- Two in each analyser, 300 a year. Each feeds up to 30 mA at 300 V into a soft buffer ridge on a gel, which is 56 mm long and 7 mm wide.
- Datum: middle of the ridge, level with its pressed top; y along the ridge.
- The ridge lies in a plastic bed whose top is at the same level. The bed is 100 mm wide; its lands run from y ±40 to ±50.
- A spring contact of 2.5 mm rises through the bed at y 44 and presses up with 0.4 N.
- The lid above has its underside at 11 mm, and M3 screws at y ±54.5 with heads 5.5 mm across, entering from below. A spring or spacer under the lid needs 3 mm.
- Pressed down with at most 2 N.
- Wet with buffer; must not release metal into the gel.

Steel or copper would dissolve into the buffer when it is the anode, and platinum is dear for a bar this long. Graphite carries the current and releases no metal.

A plain 8 x 8 mm bar, 118 mm long, is sawn from stock. At 8 mm wide it covers the ridge with 0.5 mm to spare on each side; 8 mm high fills the space under the lid less the spring. It rests on both lands of the bed, and its flat underside also meets the spring contact, so it needs no wire.

The length puts the 3.3 mm screw holes at y ±54.5, where the heads hang 1.7 mm clear of the bed's sides. Graphite is brittle, but 2 N in the middle of a 109 mm span gives only 0.6 MPa. The bar is symmetrical, so one piece serves both places.

CAD program (OpenSCAD, mm):

```openscad
// Electrode. The origin is in the middle of the bar's top, 8 mm above the brief's datum; the underside, at z -8, meets the ridge.

$fn = 96;

BAR_W = 8;
BAR_H = 8;
BAR_L = 118;
BAR_HOLE = 3.3;

eps = 0.01;

BAR_SEATS = [for (s = [-1, 1]) [0, s * (BAR_L - 9) / 2, 0]];  // beside the bed

module bar() {
    difference() {
        translate([-BAR_W / 2, -BAR_L / 2, -BAR_H])
            cube([BAR_W, BAR_L, BAR_H]);

        for (seat = BAR_SEATS)
            translate(seat + [0, 0, -BAR_H - eps])
                cylinder(d = BAR_HOLE, h = BAR_H + 2 * eps);
    }
}

bar();
```
